Where a high wing crosses the fuselage, its 2.5 mm lower skins stop 331 mm each side of the centre plane, and this part joins them between two frames with faces at x = 4,338 and 4,922 mm aft of the nose. It lies against their underside, which is nearly flat from x = 4,506 to 4,653, turns up by 6° aft of that with a 1,500 mm radius and runs on straight to the rear frame, and curves up ahead of x = 4,506 with a 600 mm radius; webs 4 mm thick are bonded under it at y = ±308, and fifteen cables up to 16 mm thick must rise through it between them. At 3.75 g it carries about 570 kN of tension across the aircraft, and one is needed for each of 12 aircraft a year.

This is a tension strap first and a cable floor second. It is 566 mm wide fore and aft, and at 2.5 mm thick has about 1,360 mm² left beside a hole. That gives 570,000 / 1,360 = 420 MPa, so it has to be 7075-T6.

It spans 900 mm, which laps each wing skin by 119 mm. The mean shear in the adhesive is 570,000 / (119 × 566) = 8.5 MPa, with more at the ends of the lap. That bond is the weak point and must be tested.

The blank is cut by laser and rolled: the bends have radii of about 600 and 1,500 mm, gentle enough for this hard alloy. The fourteen 25 mm holes, one of them shared by two thin cables, stand in one row across the aircraft, at x = 4,580, so any section that carries the pull loses only one hole. They are 36 mm apart on each side, and the outermost clears the webs by 37 mm. Their bare edges would chafe the cables through to a short, so each hole gets a flanged nylon bush, 25 mm outside and 20 mm inside, which is bonded in before the cables are drawn in and leaves 2 mm round the thickest.

The part in build123d (millimetres):

```python
"""Centre skin. x runs aft from the nose, y up from the ground and z across the aircraft to the left, with the centre plane at z = 450."""

import math
from build123d import *

LEFT, RIGHT = SIDES = (-1, 1)
BOND = 0.15
SEAM = 1  # half the gap between two skin panels
HEAVY_T = 8
AEROFOIL = [(5190, 2625), (4730, 2730, 900), (4420, 2728, 600), (4120, 2635, 80), (4120, 2497, 80), (4420, 2412, 600), (4730, 2415, 1500), (5130, 2460)]
WING_SKIN = 2.5
NOSE_SEAM_X = 4300
REAR_WEB_X = 4930
CENTRE_HALF, CENTRE_TURN, RISERS_X, RISERS_Y, RISER_D = 450, 14, 4580, range(40, 260, 36), 25  # the risers take the cables up into the wing, in nylon bushes of 20 bore
PITCH = {3: 0.5, 6: 1, 8: 1.25, 10: 1.5, 12: 1.75, 16: 2, 20: 2.5}


def sin(a):
    return math.sin(math.radians(a))


def cos(a):
    return math.cos(math.radians(a))


def corner(before, at, after):
    """Where a rounded corner's arc begins, passes and ends, and its turn in degrees, left positive."""
    a, p, b = (Vector(*q[:2]) for q in (before, at, after))
    into, out = (p - a).normalized(), (b - p).normalized()
    turn, r = math.atan2(into.cross(out).Z, into.dot(out)), at[2] if len(at) > 2 else 0
    reach = r * abs(math.tan(turn / 2))
    crown = p + (out - into).normalized() * r * (1 / math.cos(turn / 2) - 1) if reach else p
    return p - into * reach, crown, p + out * reach, math.degrees(turn)


def path(corners, closed=False):
    """Lines and arcs through corners."""
    count, ends = len(corners), [Vector(*corners[k][:2]) for k in (0, -1)]
    bends = [corner(corners[k - 1], corners[k], corners[(k + 1) % count]) for k in (range(count) if closed else range(1, count - 1))]
    here, edges = bends[-1][2] if closed else ends[0], []
    for start, crown, end, _ in bends:
        edges += [Edge.make_line(here, start)] if (start - here).length > 1e-4 else []
        edges += [Edge.make_three_point_arc(start, crown, end)] if (end - start).length > 1e-4 else []
        here = end
    return edges if closed else edges + [Edge.make_line(here, ends[1])]


def face_of(edges):
    face = Face(Wire(edges))
    return face if face.normal_at().Z > 0 else -face


def shifted(corners, d):
    """An open run of corners, moved d to its left."""
    out = []
    for k, p in enumerate(corners):
        ways = [(Vector(*b[:2]) - Vector(*a[:2])).normalized() for a, b in zip(corners[max(k - 1, 0):k + 1], corners[max(k - 1, 0) + 1:k + 2])]
        lefts = [Vector(-w.Y, w.X) for w in ways]
        q = Vector(*p[:2]) + (lefts[0] + lefts[-1]) * (d / (1 + lefts[0].dot(lefts[-1])))
        out.append((q.X, q.Y, p[2] - math.copysign(1, ways[0].cross(ways[-1]).Z) * d) if len(p) > 2 and p[2] else (q.X, q.Y))
    return out


def fold(corners, thickness):
    """The section of a bent sheet, which lies to the left of its corners."""
    back = shifted(corners, thickness)[::-1]
    return face_of(path(corners) + [Edge.make_line(corners[-1][:2], back[0][:2])] + path(back) + [Edge.make_line(back[-1][:2], corners[0][:2])])


def plate(shape, thickness, cuts=()):
    """A flat piece: a sketch less its cut-outs, from z = 0 up."""
    with BuildPart() as piece:
        with BuildSketch():
            add(shape)
            if cuts:
                add(list(cuts), mode=Mode.SUBTRACT)
        extrude(amount=thickness, dir=(0, 0, 1))
    return piece.part


def wing_line(x, upper, depth=0):
    """The height of the aerofoil at x, which lies on one of its straights."""
    line = shifted(AEROFOIL, depth)
    a, b = next((a, b) for a, b in (zip(line[:3], line[1:4]) if upper else zip(line[4:], line[5:])) if min(a[0], b[0]) <= x <= max(a[0], b[0]))
    return x, a[1] + (b[1] - a[1]) * (x - a[0]) / (b[0] - a[0])


WING_TOP = [*AEROFOIL[:3], wing_line(NOSE_SEAM_X + SEAM, True)]
WING_BOTTOM = [wing_line(NOSE_SEAM_X + SEAM, False), *AEROFOIL[5:]]


def belly_between_frames():
    """The wing's underside, from CENTRE_TURN round its front bend to the rear frame."""
    *_, radius = AEROFOIL[5]
    end = corner(*AEROFOIL[4:7])[2]
    flat, reach = (Vector(*AEROFOIL[6][:2]) - end).normalized(), radius * math.tan(math.radians(CENTRE_TURN / 2))
    bend = end - flat * reach
    start = bend - flat.rotate(Axis.Z, -CENTRE_TURN) * (reach + 6)
    return [(start.X, start.Y), (bend.X, bend.Y, radius), AEROFOIL[6], wing_line(REAR_WEB_X - HEAVY_T - SEAM, False)]


TOP_STRAP, BOTTOM_STRAP, CENTRE_SKIN = (shifted(corners, -WING_SKIN - BOND) for corners in (WING_TOP, WING_BOTTOM, belly_between_frames()))


def rod(at, way, d, length):
    return Solid.make_cylinder(d / 2, length, Plane(at, z_dir=way))


def drilled(holes):
    """Kinds: "tap" is threaded to its depth and drilled 2.5 pitches deeper, "thread" is tapped through, "ream" is reamed through, "dowel" blind and "socket" down to the drill's cone,
    "sink" has a flat floor, "way" is a blind oil way that ends in that cone, "" is plain."""
    solids = []
    for at, way, d, depth, kind in holes:
        solids.append(rod(at, way, d, depth))
        if kind == "tap":
            solids.append(rod(at, way, d - PITCH[d], depth + 2.5 * PITCH[d]))
        if kind in ("socket", "way"):
            tip = d / 4 if kind == "socket" else 0.2
            solids.append(Solid.make_cone(d / 2, tip, (d / 2 - tip) * cos(59) / sin(59), Plane(at, z_dir=way).offset(depth)))
    return solids


RISER_Z = wing_line(RISERS_X, False)[1]
RISER_HOLES = [((RISERS_X, RISER_Z, CENTRE_HALF + s * y), (0, -1, 0), RISER_D, WING_SKIN + 1, "") for s in SIDES for y in RISERS_Y]
solids = [plate(fold(CENTRE_SKIN, WING_SKIN), 2 * CENTRE_HALF)]
cuts = drilled(RISER_HOLES)

with BuildPart() as piece:
    for solid in solids:
        add(solid)
    if cuts:
        add(list(cuts), mode=Mode.SUBTRACT)

result = piece.part
```
